An air actuator's pinion must stop at both ends of a 90 degree turn. Design the piece on the pinion that meets the stop screws.

The pinion offers a 14.42 mm square, its corners turned to 18 mm, from 10.5 to 16.5 mm above the cylinder's axis. At both ends of the turn the square's sides lie along and across the cylinder. A spacer closes the space above 16.85 mm. The 48 mm cylinder crosses at right angles and leaves a radius of 17.1 mm at that height.

Two M6 screws with flat tips come in from the right, 13.7 mm up, 13 mm to either side of the pinion's axis. Their tips stand 8.5 mm right of the axis. Seen from above, the far screw stops clockwise turning and the near one anticlockwise.

The drive stalls at 35 Nm, twice a cycle. One tip pushes with 2.8 kN, or 3.5 kN with its stop set 5 degrees early. We build 3,000 actuators a year.

Everything this piece does happens in one flat outline, so I laser cut it from 6.35 mm C45 plate, broach the square and nickel plate it. That needs no press tool.

Two faces, a quarter turn apart, each lie 8.5 mm from the axis, so each meets its screw squarely at its end of travel. They reach out to a radius of 16.6 mm, 0.5 mm inside the cylinder's wall.

Between the faces the outline drops to a round hub of 25.6 mm. The hole is 14.5 mm square with 2 mm corner radii, which leaves 3.4 mm of wall at the corners. This is the weak place: the estimate at 35 Nm and 2.8 kN is 283 MPa against a yield of 340 MPa, and a stop set early adds to it, so it must be proved by test. A round pilot of 14.8 mm, drilled first, leaves the broach only the corners. The laser would leave its edge too hard to broach.

The model, in build123d:

```python
"""Stop cam, drawn as it stands at the clockwise stop. z = 0 is its lower face, 10.5 mm above the cylinder's axis."""

from build123d import *

STOP_X = 8.5
CAM_T = 6.35
CAM_HUB_R = 12.8
CAM_R = 16.6
CAM_SQUARE = 14.5
CAM_SQUARE_R = 2
CAM_PILOT = 14.8


def cam_outline():
    with BuildSketch() as cam:
        Circle(CAM_R)
        with Locations((STOP_X, -STOP_X)):  # the faces that meet the stop screws
            Rectangle(2 * CAM_R, 2 * CAM_R, align=(Align.MAX, Align.MIN), mode=Mode.INTERSECT)
        Circle(CAM_HUB_R)
    return cam.sketch


with BuildPart() as cam:
    with BuildSketch():
        add(cam_outline())
        Circle(CAM_PILOT / 2, mode=Mode.SUBTRACT)
        RectangleRounded(CAM_SQUARE, CAM_SQUARE, CAM_SQUARE_R, mode=Mode.SUBTRACT)
    extrude(amount=CAM_T)

result = cam.part
```
